The cabinet of a pool-room dehumidifier needs its right end, as seen from behind, closed, including the upper corner. Measure from the centre line, the floor and the cabinet's back. The top panel ends at 506 mm, 792 mm high, with a turned-down lip whose 4.8 mm screws come at height 783, 40 and 180 mm from the back. The base's upright side is at 540 mm, from 119 mm high, and takes screws at height 131, 21 and 196 mm from the back. The rear panel lies flush, 541 mm to its edge and 781 mm high, with a 45° corner. The front panel's face is 229 mm from the back and takes screws at 542 mm, heights 200 and 700. A front cover reaching 560 mm should stand proud of this end. Hands and hips knock against it in humid, chlorinated air; 3,000 are made yearly.

Wrapping the corner in the same sheet as the side keeps the seam on the top and leaves no joint at the corner that people touch. The sheet is 1 mm galvanised steel, laser cut, bent and powder coated. It runs 21 mm along the top, down a 25 mm chamfer, and down the side at 552 mm, 8 mm inside the cover.

At the back, a 10 mm band frames the rear panel with a 1 mm gap. At the front, a 20 mm band lies on the front panel and has 6 mm screw holes. Both bands are mitred at the chamfer so that they can fold.

A 16 mm lip at the seam has 3.6 mm pilots for the top panel's screws. At 145 mm high, the lower edge steps in 11 mm and drops to 119 mm, where it lies against the base's side.

The part in FreeCAD (millimetres):

```python
"""Right panel."""

import FreeCAD as App
import Part
from FreeCAD import Vector
from math import dist, radians, tan

T = 1
B = 2 * T
PILOT = 3.6
CLEAR = 6
HALF, DEPTH, TOP, CHAMFER, SKIRT = 552, 230, 792, 25, 145
BAND, SEAM_X = 10, 506
FRONT_BAND, SEAM_LIP, LIP_Y = 20, 16, (14, 206)
LEDGE_Z = 119
SIDE_X = 540
REAR_HALF = SIDE_X + T
SLOPE = tan(radians(22.5))
PATH = [(SEAM_X, TOP), (HALF - CHAMFER, TOP), (HALF, TOP - CHAMFER), (HALF, SKIRT)]
X, Y, Z = Vector(1, 0, 0), Vector(0, 1, 0), Vector(0, 0, 1)


def prism(origin, x_dir, y_dir, points, length):
    """A polygon in the x_dir, y_dir plane, extruded along x_dir cross y_dir."""
    corners = [origin + x_dir * x + y_dir * y for x, y in points]
    face = Part.Face(Part.makePolygon(corners + corners[:1]))
    return face.extrude(x_dir.cross(y_dir) * length)


def sheet(origin, x_dir, y_dir, outline, length):
    """Bent metal with its section on the plane, given as corners (x, y, bend radius)."""
    metal = prism(origin, x_dir, y_dir, [(x, y) for x, y, _ in outline], length)
    middle = origin + x_dir.cross(y_dir) * (length / 2)
    for x, y, bend in outline:
        if bend:
            corner = middle + x_dir * x + y_dir * y
            edge = min(metal.Edges, key=lambda e: e.CenterOfMass.distanceToPoint(corner))
            metal = metal.makeFillet(bend, [edge])
    return metal


def bands(p, q, bent):
    """The mitred bands at back and front of one straight run of the skin."""
    ax, az = q[0] - p[0], q[1] - p[1]
    length = dist(p, q)
    origin = Vector(p[0], 0, p[1])
    along = Vector(ax, 0, az).normalize()
    inward = Vector(az, 0, -ax).normalize()
    back = [(0, 2 * B, 0), (0, 0, B), (BAND, 0, 0), (BAND, T, 0), (T, T, T), (T, 2 * B, 0)]
    front = [(0, DEPTH - 2 * B, 0), (0, DEPTH, B), (FRONT_BAND, DEPTH, 0),
             (FRONT_BAND, DEPTH - T, 0), (T, DEPTH - T, T), (T, DEPTH - 2 * B, 0)]

    a = (B * SLOPE + 0.3) * bent[0]
    b = length - (B * SLOPE + 0.3) * bent[1]
    mitre = (FRONT_BAND - B) * SLOPE
    trim = prism(
        origin, along, inward,
        [(a, 0), (a, B), (a + mitre * bent[0], FRONT_BAND),
         (b - mitre * bent[1], FRONT_BAND), (b, B), (b, 0)],
        DEPTH,
    )
    return [sheet(origin, inward, Y, outline, length).common(trim) for outline in (back, front)]


def holes(d, axis, points, depth=8):
    """Tools for round holes through the sheet at each point."""
    return [Part.makeCylinder(d / 2, depth, p - axis * (depth / 2), axis) for p in points]


# cabinet skin with 45 degree corners
panel = sheet(
    Vector(0, DEPTH - B, 0), X, Z,
    [
        (SEAM_X, TOP, 0),
        (HALF - CHAMFER, TOP, B),
        (HALF, TOP - CHAMFER, B),
        (HALF, SKIRT, 0),
        (HALF - T, SKIRT, 0),
        (HALF - T, TOP - CHAMFER - T * SLOPE, T),
        (HALF - CHAMFER - T * SLOPE, TOP - T, T),
        (SEAM_X, TOP - T, 0),
    ],
    DEPTH - 2 * B,
)

# relief
for x, z in (PATH[0], PATH[-1]):
    corner = Vector(x - B, LIP_Y[0] - B, z - B)
    panel = panel.cut(Part.makeBox(2 * B, LIP_Y[1] - LIP_Y[0] + 2 * B, 2 * B, corner))

# a mitred band at back and front
for i, (p, q) in enumerate(zip(PATH, PATH[1:])):
    for band in bands(p, q, (i > 0, i < len(PATH) - 2)):
        panel = panel.fuse(band)

# a lip at each end
lip_origin = Vector(0, LIP_Y[1], 0)
seam = sheet(
    lip_origin, X, Z,
    [
        (SEAM_X + 2 * B, TOP, 0),
        (SEAM_X, TOP, B),
        (SEAM_X, TOP - SEAM_LIP, 0),
        (SEAM_X + T, TOP - SEAM_LIP, 0),
        (SEAM_X + T, TOP - T, T),
        (SEAM_X + 2 * B, TOP - T, 0),
    ],
    LIP_Y[1] - LIP_Y[0],
)
hem = sheet(  # steps in to the base's side
    lip_origin, X, Z,
    [
        (HALF, SKIRT + 2 * B, 0),
        (HALF, SKIRT, B),
        (REAR_HALF, SKIRT, T),
        (REAR_HALF, LEDGE_Z, 0),
        (SIDE_X, LEDGE_Z, 0),
        (SIDE_X, SKIRT + T, B),
        (HALF - T, SKIRT + T, T),
        (HALF - T, SKIRT + 2 * B, 0),
    ],
    LIP_Y[1] - LIP_Y[0],
)
panel = panel.fuse(seam).fuse(hem).removeSplitter()

# screw holes: seam, base's side and front panel
tools = (
    holes(PILOT, X, [Vector(SEAM_X, y, TOP - 9) for y in (40, 180)])
    + holes(CLEAR, X, [Vector(REAR_HALF, y, 131) for y in (21, 196)])
    + holes(CLEAR, Y, [Vector(HALF - 10, DEPTH, z) for z in (200, 700)])
)
for tool in tools:
    panel = panel.cut(tool)

result = panel
Part.show(result)
```
